- Holds a gear pinion on a motor shaft, with one M10 socket screw in the shaft's end.
- The pinion's bore is 28 mm, with an 8 mm wide keyway. Its end has a round recess, 36 across and 7 deep; the shaft stops 1 mm short of the recess floor.
- The screw's head is 16 across and 10 high, and is tightened to about 45 kN.
- Another part of the gearbox lies 20 mm from the recess floor and must not be touched.
- Runs in grease at up to 3,000 rpm, in both directions.
- 300 a year.

The shaft stops short of the recess floor, so the screw's whole 45 kN goes through this disc into the pinion. The disc must bridge a 28 mm hole without dishing, or the screw loses its preload.

It is 34 across, which leaves 2.5 mm of flat seat round the bore inside the 0.5 mm chamfer, except at the keyway, and 1 mm to the recess wall. Thickness is limited: 6 mm plus the 10 mm head leaves 4 mm to the neighbour.

At 6 mm the bending is high. 45 kN acting 7.25 mm inside the bore's edge, spread round the ring, makes about 750 MPa on average across the section, and about 1,400 MPa at the edge of the screw's hole. Mild steel would yield, so the cap is 42CrMo4, turned, drilled 11 mm, hardened and tempered to 38 to 42 HRC. That steel yields at about 1,000 MPa: the hole's edge gives a little when the screw is first tightened, but the whole section would give way only at about 90 kN, twice the preload. Left much harder, the cap could crack at that edge.

The part in CadQuery (millimetres):

```python
"""Waist end cap."""

import cadquery as cq

CLEARANCE = {3: 3.4, 4: 4.5, 5: 5.5, 6: 6.6, 8: 9, 10: 11, 12: 13.5, 16: 17.5, 20: 22}
END_CAP_T = 6  # a cap bridges a gear's bore under the screw's full preload

result = (
    cq.Workplane("XY")
    .circle(34 / 2)
    .extrude(END_CAP_T)
    .edges("%CIRCLE")
    .chamfer(0.5)
    .faces(">Z")
    .workplane()
    .hole(CLEARANCE[10])
)
```
